Once a gas spring is charged, its filling port needs a cover that keeps dirt out and holds the gas if the valve leaks.

The port is in the side of a 38 mm cylinder. Its flat seat, 15 mm wide, lies 3.5 mm below the cylinder's outermost line. An M6 thread runs inward from the seat, and the valve's end is 6.5 mm down. Between cover and seat goes a stock bonded seal, 6.7 x 11 x 1 mm, which must sit central. Nothing may project from the cylinder's round outline, since the spring slides into a close pocket.

Gas behind a leaking valve can reach 543 bar in a fault, about 2.9 kN on the seal. The toolroom removes the cover with a flat screwdriver at each recharge, among die lubricant. We need 4,000 a year.

With the 1 mm seal in place, only 2.5 mm of height is left, and less toward the sides because the cylinder curves away. So the head is low and crowned: 14 mm wide, 1.1 thick at its rim and 2.2 at a 6 mm flat on top. Its highest edge then lies at a radius of 18.94 mm, just inside the cylinder's 19.

The shank is 7 mm long. It reaches 6 mm below the seat and stops 0.5 short of the valve. A 0.5 mm collar under the head, 6 mm across, centres the seal. Below it a 4.7 mm neck gives the thread its run-out. That neck carries 2,900/17.35 = 167 MPa if the valve leaks in a fault.

I turn it from free-cutting steel and plate it with zinc. The slot is 2 mm wide and 1.5 deep, cut by a 32 mm saw, so its floor is a shallow arc.

The model, in build123d:

```python
"""Port plug, with z outward from the face under the head, which lies 1 mm outside the port's seat."""

from build123d import *

EDGE = 0.2
M6, M6_PITCH = 6, 1
PLUG_D, PLUG_RIM, CROWN_D, CROWN_H = 14, 1.1, 6, 2.2
SLOT_W = 2
SLOT_DEEP = 1.5
SLOT_SAW = 32
PLUG_L, COLLAR_L, PLUG_NECK_D, PLUG_NECK_W = 7, 0.5, 4.7, 1.5  # a collar centres the seal above the thread's relief
PLUG_SHANK = [(M6 - 1.4 * M6_PITCH, -PLUG_L), (M6, 0.7 * M6_PITCH - PLUG_L), (M6, 0), (PLUG_D - 2 * EDGE, 0), (PLUG_D, EDGE)]
PLUG_CROWN = [(PLUG_D, PLUG_RIM - EDGE), (PLUG_D - 2 * EDGE, PLUG_RIM), (CROWN_D, CROWN_H)]


def outline(*points):
    """A closed half section through (diameter, z) points, to be revolved about z."""
    return Face(Wire.make_polygon([(d / 2, 0, z) for d, z in points]))


def core(*contour):
    """The half section between a contour and the axis."""
    ends = [(0, z) for d, z in (contour[-1], contour[0]) if d]
    return outline(*contour, *ends)


def band(inner, outer, z, width):
    """The half section of a ring or groove that begins at z."""
    return outline((inner, z), (outer, z), (outer, z + width), (inner, z + width))


with BuildPart() as plug:
    revolve(core(*PLUG_SHANK, *PLUG_CROWN))
    revolve(band(PLUG_NECK_D, PLUG_D, -COLLAR_L - PLUG_NECK_W, PLUG_NECK_W), mode=Mode.SUBTRACT)
    with Locations((0, 0, CROWN_H - SLOT_DEEP + SLOT_SAW / 2)):
        Cylinder(SLOT_SAW / 2, SLOT_W, rotation=(90, 0, 0), mode=Mode.SUBTRACT)

result = plug.part
```
